- Closes the rotating cage of a robot reducer on its input side. Heights are from the unit's output face, angles from a crank.
- Carrier posts: joint at 82.5 mm. Six M8 screws on 216 mm, ±22.5° from each crank; three 10 × 30 mm dowels on 246 mm, at 46°, 166° and 314°, half in each part.
- Nine M16 bolts on 228 mm, at 32°, 60°, 88° and every 120° on, clamp through this part. Their socket heads sit on hardened conical washers, 16.9 × 24.5 mm; no washer over 25 mm passes the M8 heads.
- Upper main bearing: inner ring 295 mm bore, top at 103 mm, with a 1 mm shim on it; 75 kN preload, 61 kN from tilting.
- Three crank bearing cups, 52 mm, on a 112.5 mm radius, backs at 104.5 mm; up to 27 kN each.
- Centre bearing, 175 × 18 mm, at 106 to 124 mm.
- Planet gears turn above 125 mm; their 34 mm hubs reach down to 120 mm.
- Greased; 600 a year.

Three kinds of bearing meet in this plate, and its crank seats must line up with the carrier's. It is sand cast in ductile iron, turned and milled, then dowelled to its carrier. The two are line-bored and ground as one and stay a pair.

A 295.04 mm spigot carries the main bearing. The 313 mm rim above it presses on the shim. The cups stop against shoulders with 45 mm holes, which also clear the planets' hubs. These holes leave 2.5 mm of iron to the centre bearing's seat, and the cup seats end 1.5 mm below its floor.

Three cast pockets, 16 mm deep with 2° of draft, take out about 2 kg and sink the screw heads and most of each bolt head. Spot faces at 106.5 mm give the heads machined seats just below the cast floor, with 24 mm of iron under them. The top face ends at 124 mm, 1 mm below the planets' teeth.

The part in CadQuery (millimetres):

```python
"""End plate."""

import math
import cadquery as cq

LEAD_IN = 1
EDGE = 0.5
RELIEF_W, RELIEF_DEPTH = 2, 0.4  # wheel relief at ground shoulders
DRILL_POINT = 0.3  # its length, in diameters
MAIN_BORE = 295
MAIN_W = 22
MAIN_SHAFT_D = MAIN_BORE + 0.04
SHIM_T = 1
PULLER_GAP = 2
SEAL_W = 15
STAGE_W = 40  # room for pins and discs between the main bearings
HOUSING_Z = 2
SEAL_TOP_Z = HOUSING_Z + SEAL_W
SHOULDER_Z = SEAL_TOP_Z + PULLER_GAP
STAGE_Z = SHOULDER_Z + MAIN_W
STAGE_MID_Z = STAGE_Z + STAGE_W / 2
STAGE_TOP_Z = STAGE_Z + STAGE_W
FACE_RELIEF = 1.5  # the carrier's faces stand back from the needle cages, and from the bearing rings that guide the discs
CRANKS, CRANK_R = 3, 112.5
POST_TOP_Z = STAGE_TOP_Z + FACE_RELIEF
BOLT_HOLE_D, BOLT_CIRCLE_D, BOLT_STEP = 18, 228, 28
SCREW_HOLE_D = 9
SCREW_CIRCLE_D = 216
SCREW_ANGLE = 22.5
DOWEL_D, DOWEL_L, DOWEL_CIRCLE_D, DOWEL_ANGLES = 10, 30, 246, (46, 166, 314)
DOWEL_FIT = 0.01
DOWEL_HOLE_D, DOWEL_DEPTH = DOWEL_D - DOWEL_FIT, DOWEL_L / 2 + 2  # the depth to each side of the joint
PLATE_D, PLATE_TOP_Z = 313, 124
PLATE_SHOULDER_Z = STAGE_TOP_Z + MAIN_W + SHIM_T
PLATE_BORE, PLATE_RELIEF_D, PLATE_RELIEF_Z = 150, 160, 91
POCKET_ID, POCKET_OD, POCKET_END_R, POCKET_CORNER_R = 194, 267, 30, 9
POCKET_Z, POCKET_DRAFT, POCKET_FILLET, POCKET_EDGE = 108, 2, 3, 1.5
SPOT_D, SCREW_SPOT_D, SPOT_Z = 32, 16, 106.5
CENTRE_OD = 175
CENTRE_W = 18
CENTRE_OUTER_RIB_D = 166
CENTRE_SEAT_D = CENTRE_OD - 0.04  # N6; the bearing's C3 clearance allows for it
CENTRE_Z = PLATE_TOP_Z - CENTRE_W
CENTRE_CLEAR_Z = CENTRE_Z - 1  # the shoulder touches the outer ring only
CUP_D = 52
TAPER_W = 22
CUP_SEAT_D, CUP_SHOULDER_D = CUP_D - 0.02, 45
NEEDLE_W = STAGE_W // 2
WASHER_T = 1.5
CUP_REACH = NEEDLE_W + WASHER_T + TAPER_W  # from the middle of the stage to the back of a cup
AXIS = (0, 0, 0), (0, 1, 0)  # the plate's axis, in the plane of a half section


def polar(radius, angle):
    return radius * math.cos(math.radians(angle)), radius * math.sin(math.radians(angle))


def by_cranks(diameter, *angles):
    """Points on a circle, at these angles from each crank."""
    return [polar(diameter / 2, k * 360 / CRANKS + a) for k in range(CRANKS) for a in angles]


POST_ANGLE = 180 / CRANKS
CRANK_POINTS = by_cranks(2 * CRANK_R, 0)
BOLT_POINTS = by_cranks(BOLT_CIRCLE_D, POST_ANGLE - BOLT_STEP, POST_ANGLE, POST_ANGLE + BOLT_STEP)
SCREW_POINTS = by_cranks(SCREW_CIRCLE_D, -SCREW_ANGLE, SCREW_ANGLE)
DOWEL_POINTS = [polar(DOWEL_CIRCLE_D / 2, a) for a in DOWEL_ANGLES]


def half_section(*corners):
    """The half section of a round piece, from corners (diameter, z) or (diameter, z, chamfer)."""
    points = [cq.Vector(c[0] / 2, c[1]) for c in corners]
    outline = []
    for k, (corner, point) in enumerate(zip(corners, points)):
        neighbours = points[k - 1], points[(k + 1) % len(points)]
        outline += [point + (n - point).normalized() * corner[2] for n in neighbours] if len(corner) > 2 else [point]
    return cq.Workplane("XZ").polyline([(p.x, p.y) for p in outline]).close()


def drilled_up(diameter, depth):
    """A blind hole that rises from z = 0 and ends in the drill's point."""
    return half_section(
        (0, 0), (diameter, 0), (diameter, depth), (0, depth + DRILL_POINT * diameter)).revolve(360, *AXIS)


def round_groove(bottom_d, z, reach):
    """The half section of an outside groove with a full radius, open for reach from its bottom."""
    return cq.Workplane("XZ").moveTo((bottom_d + reach) / 2, z).slot2D(reach, RELIEF_W)


def wheel_relief(diameter, shoulder, way):
    """The undercut of a ground seat; way is 1 if the seat lies above its shoulder, -1 if below."""
    return round_groove(diameter - 2 * RELIEF_DEPTH, shoulder + way * RELIEF_W / 2, 2 * RELIEF_W)


def sector(inside, outside, end_radius, corner_radius, z, growth=0):
    """The arc of a ring that lies between the first two cranks: the outline of a pocket, grown all round."""
    crank = cq.Vector(CRANK_R, 0)
    r_in, r_out = inside / 2, outside / 2

    def corner_centre(radius):
        reach = end_radius + corner_radius
        cosine = (radius**2 + CRANK_R**2 - reach**2) / (2 * radius * CRANK_R)
        return cq.Vector(*polar(radius, math.degrees(math.acos(cosine))))

    def corner_arc(centre, to_ring):
        """The start, middle and end of a rounded corner, from the ring to the crank."""
        to_crank = (crank - centre).normalized()
        ways = to_ring, (to_ring + to_crank).normalized(), to_crank
        return [centre + way * (corner_radius + growth) for way in ways]

    inner, outer = corner_centre(r_in + corner_radius), corner_centre(r_out - corner_radius)
    end_way = ((inner - crank).normalized() + (outer - crank).normalized()).normalized()
    end = corner_arc(inner, inner.normalized() * -1)
    end += [crank + end_way * (end_radius - growth)]
    end += reversed(corner_arc(outer, outer.normalized()))

    near = [(p.x, p.y) for p in end]
    c, s = polar(1, 2 * POST_ANGLE)
    far = [(x * c + y * s, x * s - y * c) for x, y in near]  # mirrored in the middle of the pocket
    path = near[1:] + [polar(r_out + growth, POST_ANGLE)] + far[::-1] + [polar(r_in - growth, POST_ANGLE), near[0]]
    outline = cq.Workplane("XY", origin=(0, 0, z)).moveTo(*near[0])
    for middle, finish in zip(path[::2], path[1::2]):
        outline = outline.threePointArc(middle, finish)
    return outline.close().val()


def pocket_core(top):
    """The sand that forms one of the end plate's pockets, from its floor up to this height."""
    pocket = POCKET_ID, POCKET_OD, POCKET_END_R, POCKET_CORNER_R
    growth = (top - POCKET_Z) * math.tan(math.radians(POCKET_DRAFT))
    core = cq.Solid.makeLoft([sector(*pocket, POCKET_Z), sector(*pocket, top, growth)], True)
    return cq.Workplane(obj=core).faces("<Z").edges().fillet(POCKET_FILLET)


plate = half_section(
    (PLATE_RELIEF_D, POST_TOP_Z, EDGE), (MAIN_SHAFT_D, POST_TOP_Z, LEAD_IN), (MAIN_SHAFT_D, PLATE_SHOULDER_Z),
    (PLATE_D, PLATE_SHOULDER_Z, EDGE), (PLATE_D, PLATE_TOP_Z, EDGE), (CENTRE_SEAT_D, PLATE_TOP_Z, EDGE),
    (CENTRE_SEAT_D, CENTRE_Z), (CENTRE_OUTER_RIB_D, CENTRE_Z), (CENTRE_OUTER_RIB_D, CENTRE_CLEAR_Z),
    (PLATE_BORE, CENTRE_CLEAR_Z), (PLATE_BORE, PLATE_RELIEF_Z), (PLATE_RELIEF_D, PLATE_RELIEF_Z)).revolve(360, *AXIS)
plate = plate.cut(wheel_relief(MAIN_SHAFT_D, PLATE_SHOULDER_Z, -1).revolve(360, *AXIS))

core = pocket_core(PLATE_TOP_Z + 1)
for k in range(CRANKS):
    plate = plate.cut(core.rotate((0, 0, 0), (0, 0, 1), k * 360 / CRANKS))
# the pockets' mouths; the other edges of the top face are full circles
plate = plate.faces(">Z").edges().filter(lambda e: not e.IsClosed()).chamfer(POCKET_EDGE)

plate = (
    plate.faces(">Z").workplane(origin=(0, 0, PLATE_TOP_Z))
    .pushPoints(CRANK_POINTS).cskHole(CUP_SHOULDER_D, CUP_SHOULDER_D + 2 * EDGE, 90)
    .pushPoints(BOLT_POINTS).cboreHole(BOLT_HOLE_D, SPOT_D, PLATE_TOP_Z - SPOT_Z)
    .pushPoints(SCREW_POINTS).cboreHole(SCREW_HOLE_D, SCREW_SPOT_D, PLATE_TOP_Z - SPOT_Z)
)

# cup seats, with a 45 degree lead-in
cup_mouth_d = CUP_D + 2 * EDGE
cup_depth = STAGE_MID_Z + CUP_REACH - POST_TOP_Z
cup_seat = half_section(
    (0, 0), (cup_mouth_d, 0), (CUP_SEAT_D, (cup_mouth_d - CUP_SEAT_D) / 2),
    (CUP_SEAT_D, cup_depth), (0, cup_depth)).revolve(360, *AXIS)
for x, y in CRANK_POINTS:
    plate = plate.cut(cup_seat.translate((x, y, POST_TOP_Z)))

dowel_hole = drilled_up(DOWEL_HOLE_D, DOWEL_DEPTH)
for x, y in DOWEL_POINTS:
    plate = plate.cut(dowel_hole.translate((x, y, POST_TOP_Z)))

result = plate
```
